- Closes one end of a rodless piston in a 32 mm bore, and carries its wear ring and seals.
- Datum: the end face of the aluminium yoke's sleeve; plus is toward the cap. The sleeve is 22.2 mm inside, 30.6 outside and 38 deep, with a 0.5 mm chamfer inside its mouth. Toward the cylinder's slot it is cut off flat at 10.7 mm from the axis and has a slit 11.6 mm wide. Its floor has a slot of 2.8 × 16.25 mm, crossed by a 6 mm pin at -44.
- Outward sit a wear ring (24.2 bore, 7 long), a cup seal (for a 24 mm neck, 4.3 long) and a retaining ring with a spigot 19 mm across and 9 long, which is welded into the neck.
- Behind that spigot a cushion seal, 18.2 × 4 mm, floats by about 0.6 mm.
- A 12 mm spear enters as far as -20.1.
- A sealing band passes through the slit. Its underside rises from 9 mm off the axis at -37.5 to 16 mm at -3.5.
- Trapped air pushes inward with 2.9 kN every stroke; outward there is only friction.
- 6,000 a year.

The push is large and the pull is small, so they take separate paths. A flange, 31.2 mm across and 2.5 thick, bears on the sleeve's end: 2.9 kN on about 247 mm² is 12 MPa, which acetal takes. A tongue, 16 mm wide and 14 long, with a cross-drilled 6.1 mm hole, only has to pull against friction.

Outside the flange a 24 mm neck, 11.5 long, carries wear ring and cup seal. A raised land, 26.8 mm across, bears the ring and leaves room outside it for the ring's gate mark.

The neck is bored 19 mm wide and 13.6 deep. With the 9 mm spigot in it, 4.6 mm remains for the 4 mm cushion seal. Behind that a 13.5 mm recess takes the spear, backs the seal to within 0.75 mm of it, and ends 0.9 mm beyond its deepest reach.

A 3.2 mm fin carries the ramp that lays the band back. The part is moulded along its axis, parted at the flange, with most walls 2.5 to 3.2 mm thick.

The model, in FreeCAD:

```python
"""Piston end."""

import math

import FreeCAD as App
import Part
from FreeCAD import Vector

BORE = 32
BAND_DIP = 7
BAND_RAMP = 34
TONGUE_W = 16
TONGUE_L = 14
PISTON_PIN_D = 6
PISTON_PIN_IN = 6.5
FIN_T, FIN_R, FIN_DRAFT = 3.2, 10.3, 0.5
FLANGE_AT, FLANGE_T, FLANGE_D, NECK_D, NECK_L = 37.5, 2.5, 31.2, 24, 11.5
LAND_D, LAND_H = 26.8, 0.6  # the wear ring bears on this land of the flange; outside it there is room for the mark of the ring's gate
CUP_TUBE_D, CUP_SEAT_L, RECESS_FLOOR, RECESS_WALL, CHAMBER_D, CHAMBER_L = 22, 5, 16.5, 2.5, 19, 13.6
RECESS_D, RECESS_TUBE_D, RECESS_BLEND = 13.5, 19.5, 2  # the seat backs the cushion seal close up to the spear; behind the sleeve's mouth the tube steps in, for an even wall
FLANGE_R, CHAMBER_R = 0.6, 0.25  # the cushion's pressure passes between these two corners
PISTON_TIP = FLANGE_AT + FLANGE_T + NECK_L


def outline(corners):
    """A closed wire in XY from corners (x, y) or (x, y, radius)."""
    points = [Vector(c[0], c[1], 0) for c in corners]
    ends, arcs = [], []
    for i, corner in enumerate(corners):
        p = points[i]
        if len(corner) > 2:
            r = corner[2]
            a = (points[i - 1] - p).normalize()
            b = (points[(i + 1) % len(points)] - p).normalize()
            half = a.getAngle(b) / 2
            start, end = p + a * (r / math.tan(half)), p + b * (r / math.tan(half))
            middle = p + (a + b).normalize() * (r / math.sin(half) - r)
            ends.append((start, end))
            arcs.append(Part.Arc(start, middle, end).toShape())
        else:
            ends.append((p, p))
            arcs.append(None)
    edges = []
    for i, arc in enumerate(arcs):
        edges.append(Part.LineSegment(ends[i - 1][1], ends[i][0]).toShape())
        if arc:
            edges.append(arc)
    return Part.Wire(edges)


def turned(profile):
    """A body of revolution about Z from corners (radius, z)."""
    wire = outline(profile).rotated(Vector(0, 0, 0), Vector(1, 0, 0), 90)
    return Part.Face(wire).revolve(Vector(0, 0, 0), Vector(0, 0, 1), 360)


def fin(x_min, x_max, y):
    """A fin that hangs from the flange to z = 0 and narrows by the draft angle; the sizes are those at the flange."""
    d = FLANGE_AT * math.tan(math.radians(FIN_DRAFT))
    wedge = Part.makeWedge(x_min + d, 0, -y + d, -y, x_min,
                           x_max - d, FLANGE_AT, y - d, y, x_max)
    return wedge.rotated(Vector(0, 0, 0), Vector(1, 0, 0), 90)


def grid(across, along, centre=(0, 0)):
    return [(centre[0] + i * across / 2, centre[1] + j * along / 2) for i, j in ((-1, -1), (1, -1), (1, 1), (-1, 1))]


def ramp(start, end):
    """Two equal arcs in XZ that lead from one level to another."""
    half = math.atan2(end.x - start.x, end.z - start.z)
    radius = (end.z - start.z) / 2 / math.sin(2 * half)
    middle = (start + end) * 0.5
    bulge = Vector(radius * (1 - math.cos(half)), 0, radius * math.sin(half))
    return [Part.Arc(start, start + bulge, middle).toShape(),
            Part.Arc(middle, end - bulge, end).toShape()]


TONGUE_T = round(FIN_T - 2 * FLANGE_AT * math.tan(math.radians(FIN_DRAFT)), 2)


def piston_moulding():
    """The piston end before it is drilled. z = 0 is the root of the tongue; the datum, the sleeve's end face on which the flange bears, is at z = 37.5. +Z is toward the cap, +X toward the cylinder's slot."""
    slope, t, floor, seat = math.tan(math.radians(FIN_DRAFT)), FIN_T / 2, RECESS_FLOOR - RECESS_WALL, PISTON_TIP - CHAMBER_L
    crest, land, step = BORE / 2 - 0.5, FLANGE_AT + FLANGE_T, FLANGE_AT - CUP_SEAT_L - RECESS_BLEND

    fins = fin(-FIN_R, FLANGE_D / 2 - 0.2, t).fuse(fin(-t, t, FIN_R))

    # the ramp that lays the inner band back into its seat
    low, high = Vector(crest - BAND_DIP, -FIN_T, 0), Vector(crest, -FIN_T, BAND_RAMP)
    sides = Part.makePolygon([high, Vector(BORE, -FIN_T, BAND_RAMP), Vector(BORE, -FIN_T, 0), low])
    band = Part.Face(Part.Wire(ramp(low, high) + sides.Edges)).extrude(Vector(0, 2 * FIN_T, 0))
    fins = fins.cut(band)

    d = TONGUE_L * slope
    root = outline([(*p, 0.6) for p in grid(TONGUE_T, TONGUE_W)])
    tip = outline([(*p, 0.6 - d) for p in grid(TONGUE_T - 2 * d, TONGUE_W - 2 * d)])
    tongue = Part.makeLoft([root, tip.translated(Vector(0, 0, -TONGUE_L))], True, True)

    body = turned([(0, floor), (RECESS_TUBE_D / 2 - 2 * (step - floor) * slope, floor, 2), (RECESS_TUBE_D / 2, step),
                   (CUP_TUBE_D / 2 - CUP_SEAT_L * slope, FLANGE_AT - CUP_SEAT_L), (CUP_TUBE_D / 2, FLANGE_AT, FLANGE_R),
                   (FLANGE_D / 2, FLANGE_AT), (FLANGE_D / 2, land - LAND_H), (LAND_D / 2, land - LAND_H), (LAND_D / 2, land), (NECK_D / 2, land),
                   (NECK_D / 2 - NECK_L * slope, PISTON_TIP - 0.5), (NECK_D / 2 - 0.4, PISTON_TIP), (0, PISTON_TIP)])
    chamber = turned([(0, RECESS_FLOOR), (RECESS_D / 2 - (seat - RECESS_FLOOR) * slope, RECESS_FLOOR, 1), (RECESS_D / 2, seat),
                      (CHAMBER_D / 2 - CHAMBER_L * slope, seat, CHAMBER_R), (CHAMBER_D / 2, PISTON_TIP), (0, PISTON_TIP)])
    return fins.fuse(tongue).fuse(body).cut(chamber)


pin_hole = Part.makeCylinder((PISTON_PIN_D + 0.1) / 2, 2 * TONGUE_T,
                             Vector(-TONGUE_T, 0, -PISTON_PIN_IN), Vector(1, 0, 0))
result = piston_moulding().cut(pin_hole).removeSplitter()
Part.show(result)
```
